This is one of the two equal fingers of a robot's fine gripper, which picks up objects of up to 3 kg. Its datum is the drive pin; x runs to the tip, and the jaws meet at y -19.5.

Requirements:
- Two drive bars hold it on a 5 mm pin at (0, 0). Their inner faces stand 28.4 mm apart.
- One guide bar, 11.6 mm wide, holds it between them on a 5 mm pin at (27.5, -14), and swings 26 degrees.
- The tip lies at x 100.
- A bonded rubber pad, 64 x 32 x 2 mm, grips the object.
- Thin things such as wires must be caught at the very tip, although the pins have some play.
- Squeeze at the tip: up to 110 N.
- It is used outdoors, and 200 are made a year.

A squeeze of 110 N at 100 mm turns the finger with 11 N m. When the jaws are shut, the guide pin holds this on a lever of only 14 mm, so it carries 790 N. I mill the finger from 7075-T6, then tumble and anodise it.

The root is 28 mm high, to fit between the drive bars. A 12 mm slot takes the guide bar and leaves two cheeks of 8 mm. The guide pin bears on them with 790 / (5 x 16) = 10 MPa.

From x 34 to the tip the finger is a blade 34 mm high, a little more than the pad. Its face leans in by 0.6 degrees. With the pad on, the tip stands 0.06 mm from the middle and the heel 0.73 mm, so the tips meet first. Under load the pins' play is taken up and the pads lie flat.

Two pockets, 14 mm square and 9 mm deep, lighten the blade from behind.

The part in CadQuery (millimetres):

```python
"""Small finger."""

import math

import cadquery as cq

PALM_H = 28
PALM_SLOT = 12
SMALL_PIVOT = (24, 19.5)
SMALL_GUIDE = (27.5, -14)
SMALL_FINGER_L = 100
SMALL_HEEL, SMALL_PAD_T, TOE_IN = 34, 2, 0.6  # the tips meet first, and the pads lie flat once the pins' play is taken up


def side_view(x, y):
    """The plane at y, sketched in x and z from x; it extrudes toward -y."""
    return cq.Workplane("XZ", origin=(x, y, 0))


def pad(plane, centres, w, h, r, depth):
    """Rectangles with round corners, raised from a plane."""
    return plane.pushPoints(centres).rect(w, h).extrude(depth).edges("|Y").fillet(r)


inner, back, heel = 0.9 - SMALL_PIVOT[1], -5.5, SMALL_HEEL
tip = (SMALL_FINGER_L, SMALL_PAD_T + 0.05 - SMALL_PIVOT[1])  # the tip of the finger's face
length, angle = SMALL_FINGER_L - heel, math.radians(TOE_IN)
face = [(tip[0] - length * math.cos(angle), tip[1] + length * math.sin(angle)), tip]
middle = (heel + SMALL_FINGER_L) / 2

root = (
    cq.Sketch()
    .polygon([
        (-5, 5), (-5, inner + 3), (22, inner), (heel - 2.5, inner), face[0],
        (heel + 1, face[0][1] + 1), (heel + 1, back), (22, back), (5, 5), (-5, 5),
    ])
    .vertices(cq.selectors.BoxSelector((-6, -20, -1), (23, 6, 1)))
    .fillet(4)
)
finger = cq.Workplane("XY").placeSketch(root).extrude(PALM_H / 2, both=True)
finger = finger.union(
    cq.Workplane("XY")
    .polyline([*face, (SMALL_FINGER_L, back), (face[0][0], back)])
    .close()
    .extrude(17, both=True)
)

finger = finger.cut(pad(side_view(0, 6), [(0, 0)], 2 * heel, PALM_SLOT, 2.5, 6 - inner))
finger = finger.cut(pad(side_view(middle, back), [(-15, 0), (13, 0)], 14, 14, 2.5, 9))
finger = finger.cut(
    side_view(middle, back)
    .pushPoints([(-27, 0), (26, 0), (-1, 10), (-1, -10)])
    .circle(4 / 2)
    .extrude(13)
)
finger = finger.cut(
    side_view(middle, back)
    .pushPoints([(u, z) for u in (-27, 26) for z in (-11, 11)])
    .circle(2.5 / 2)
    .extrude(13)
)
finger = finger.cut(
    cq.Workplane("XY", origin=(0, 0, -PALM_H / 2))
    .pushPoints([(0, 0), SMALL_GUIDE])
    .circle(5 / 2)
    .extrude(PALM_H)
)

result = finger
```
